This part closes the top of a steel post and gives a robot arm a flat, threaded seat.

- Below: a 140 mm square tube with 8 mm walls, centred, to which it is welded all round.
- Above: a flat mounting plate held by four M12 screws on 146 × 134 mm. They enter by 16 mm.
- Cables and a hose pass through the middle, where the mounting plate has a 60 mm bore.
- It passes through a cabinet roof with an opening of 182 × 170 mm and must not touch it.
- The arm applies up to 1100 N m of bending in any direction.
- The seat must still be flat after welding, as it won't be machined again.
- One per machine, 150 a year.

Because nothing is machined after welding, the plate has to resist the weld's pull by itself. It is therefore 28 mm thick, in S235. It is plasma-cut, then faced and tapped while still loose.

At 176 × 164 mm it leaves 3 mm all round in the roof opening. The 60 mm bore continues that of the mounting plate.

The M12 holes lie at 73 and 67 mm from the middle, right above the tube's corners and their weld. Through holes would open into that seam, so they are blind: 19 mm of thread for 16 mm of screw, in a drilled hole about 24 mm deep. The hole must end flat, as drawn, which takes a flat-bottomed drill: then almost 4 mm of solid metal stays between hole and weld. An ordinary drill's point would go 3 mm deeper and leave 0.7 mm, which the weld can melt through.

Bending of 1100 N m over the shorter 134 mm spacing, shared by two screws, pulls each with 4.1 kN. Over the diagonal of 198 mm a single screw takes up to 5.6 kN, which is still little for M12.

CAD program (build123d, mm):

```python
"""Column head."""

from build123d import *

COLUMN_HEAD = (176, 164, 28)
MOUNT_BOLTS = (146, 134)
MOUNT_BORE = 60
HEAD_TAP = 19  # blind, so that the column's weld runs under solid metal
PITCH = {2.5: 0.45, 3: 0.5, 4: 0.7, 5: 0.8, 6: 1, 8: 1.25, 10: 1.5, 12: 1.75, 16: 2, 20: 2.5}


def corners(size, z=0, at=(0, 0)):
    return [Pos(at[0] + x, at[1] + y, z) for x in sorted({-size[0] / 2, size[0] / 2}) for y in sorted({-size[1] / 2, size[1] / 2})]


def plate(size, t, holes=(), r=2):
    """A flat plate on z = 0 with through holes (x, y, d)."""
    with BuildPart() as flat:
        with BuildSketch():
            RectangleRounded(*size, r)
            for x, y, d in holes:
                with Locations((x, y)):
                    Circle(d / 2, mode=Mode.SUBTRACT)
        extrude(amount=t)
    return flat.part


def column_head_blank(stock=0):
    return plate(COLUMN_HEAD[:2], COLUMN_HEAD[2] + stock, [(0, 0, MOUNT_BORE)], 6)


with BuildPart() as head:
    add(column_head_blank())
    with Locations(*corners(MOUNT_BOLTS, COLUMN_HEAD[2])):
        Hole(6, HEAD_TAP)
        Hole((12 - PITCH[12]) / 2, HEAD_TAP + 3 * PITCH[12])

result = head.part
```
